A small computer in a sealed hull needs a fan held above it. Take the centre of the computer's four mounting holes as the datum, with x across and y along.

- Four M2.5 standoffs, 12 mm tall, stand on the holes at (±24.5, ±29).
- The fan is 40 mm square and 10 mm thick, with screw holes 32 mm apart both ways. Its motor hub is 21 mm across and blows nothing.
- The processor's heat sink, 15 mm square, is centred at (−4, −3) and must lie in the air stream.
- A pin header, 5 × 51 mm, centred at (−24.5, 0), must stay open from above for a ribbon plug.
- From y = 33.5 on, the computer's network and USB sockets stand 13.5 and 16 mm tall, higher than the standoffs.
- The fan weighs 17 g; the vehicle gets knocked.
- One is needed a year.

The hub's dead spot decides the fan's place. I centre it at (6, 4), which puts the heat sink's middle 12 mm from the fan's axis, under the blades and outside the 10.5 mm hub radius.

The plate is 58 × 65 mm, cut by laser from 2.28 mm 5052 aluminium. Its end at y = 32.5 stays 1 mm clear of the sockets. M3 threads cut straight into it hold the fan, so no nuts can drop onto the computer. A 37.4 mm opening matches the fan's bore.

Along one side a notch, 10 mm deep and 52 mm long, leaves the pin header open with 0.5 mm at each end. The two arms beside it are 6.5 mm wide, enough for the 2.7 mm standoff holes. All the openings come from one laser cut, the fan's four screw holes at 2.5 mm, and these are tapped M3 afterwards.

The part in build123d (millimetres):

```python
"""Fan plate. Stands over the computer, and leaves its pin header open."""

from build123d import *

SHEET = 2.28  # flat aluminium sheet
CLEAR = {2.5: 2.7, 3: 3.4, 4: 4.5, 5: 5.5, 6: 6.6, 10: 10.2}
COMPUTER_HOLES = (49, 58)
FAN_AT = (6, 4)
FAN_PITCH = 32
FAN_BORE = 37.4
FAN_PLATE = (58, 65)
FAN_NOTCH = (10, 52)
SIDES = (1, -1)


def corners_of(width, length, x=0, y=0):
    return [(x + i * width / 2, y + j * length / 2) for i in SIDES for j in SIDES]


FAN_SCREWS = corners_of(FAN_PITCH, FAN_PITCH, *FAN_AT)

with BuildPart() as plate:
    with BuildSketch():
        RectangleRounded(*FAN_PLATE, 4)
        with Locations((-FAN_PLATE[0] / 2, 0)):
            RectangleRounded(2 * FAN_NOTCH[0], FAN_NOTCH[1], 2, mode=Mode.SUBTRACT)
        with Locations(FAN_AT):
            Circle(FAN_BORE / 2, mode=Mode.SUBTRACT)
        with Locations(*FAN_SCREWS):
            Circle(1.5, mode=Mode.SUBTRACT)
        with GridLocations(*COMPUTER_HOLES, 2, 2):
            Circle(CLEAR[2.5] / 2, mode=Mode.SUBTRACT)
    extrude(amount=SHEET)

result = plate.part
```
